- Upper cross member of the wrist block on a glass lifter.
- Datum: the wrist's tilt pin, on the centreline; sizes forward (a), up (b) and to the side.
- Side plates: inner faces 120 mm either side, from a = 18 to 146, top edge at b = 207.
- Two ribs, 44 to 56 mm either side, end below it at b = 195, from a = 16 to 60.
- Two links, 46 mm over both, turn on a pin at a = 38, b = 175. They swing from pointing down and back to almost straight up, past this plate.
- A motor bracket stands on the right half: M6 screws at a = 65 and 115, 72 and 98 mm from the centreline.
- Load: the links push or pull the ribs with up to 12 kN; plates behind take the upright part.
- A carriage passes below, up to b = 187.
- Site dust and rain; 20 a year.

The plate ties ribs and sides together and has to let the links through. So it is a flat rectangle, 240 x 128 mm, with a notch in its rear edge. The notch is 88 mm wide, just the gap between the ribs, so the plate still covers the ribs' top edges for welding. It reaches forward to a = 60, ahead of the links when they stand up.

What is left ahead of the notch is 86 mm deep. Each rib brings 6 kN, 70 mm from the side plate: 0.42 kN m in the plane of the plate, or about 28 MPa at 12 mm thickness.

The thickness also gives the bracket's M6 screws two diameters of thread. Those four holes are tapped after welding, which keeps spatter out of them. The notch has 6 mm corners.

It is laser-cut from S355, flush with the side plates on top.

The part in OpenSCAD (millimetres):

```openscad
// Top tie. x is a, and the right half is on -y; z = 0 is the underside, at b = 195.

$fn = 96;

SIDE_PLAY = 0.5;
INNER_W = 60;
NOSE_T = 10;
NOSE_PLAY = 2;
NOSE_Y = INNER_W / 2 + NOSE_PLAY;
TILT_PIN_D = 25;
TILT_BUSH = [TILT_PIN_D, 28, 11.5, 35, 1.5];
BLOCK_A = [18, 146];
BLOCK_W = 240;
SIDE_T = 10;
TIE_T = 12;
RIB_Y = NOSE_Y + NOSE_T + TILT_BUSH[4] + SIDE_PLAY;
SCREW_AT = [90, 30];
MOUNT_SCREWS = [for (x = [-25, 25], y = [32, 58]) [x, y]];
NOTCH_R = 6;
eps = 0.01;

// Through holes, square to the plate.
module holes(points, diameter) {
    for (p = points)
        translate([p[0], p[1], -eps])
            cylinder(d = diameter, h = TIE_T + 2 * eps);
}

// Notched at the back, where the links swing through.
module wrist_tie(notch) {
    rear = BLOCK_A[0];
    front = BLOCK_A[1];
    notch_rear = rear - 2 * NOTCH_R;  // keeps the rounded rear corners clear of the plate

    difference() {
        translate([rear, -BLOCK_W / 2])
            square([front - rear, BLOCK_W]);
        offset(r = NOTCH_R)
            offset(delta = -NOTCH_R)
                translate([notch_rear, -RIB_Y])
                    square([notch - notch_rear, 2 * RIB_Y]);
    }
}

difference() {
    linear_extrude(TIE_T)
        wrist_tie(60);
    holes([for (s = MOUNT_SCREWS) [SCREW_AT[0] + s[0], s[1] - BLOCK_W / 2 - SIDE_T]], 6);
}
```
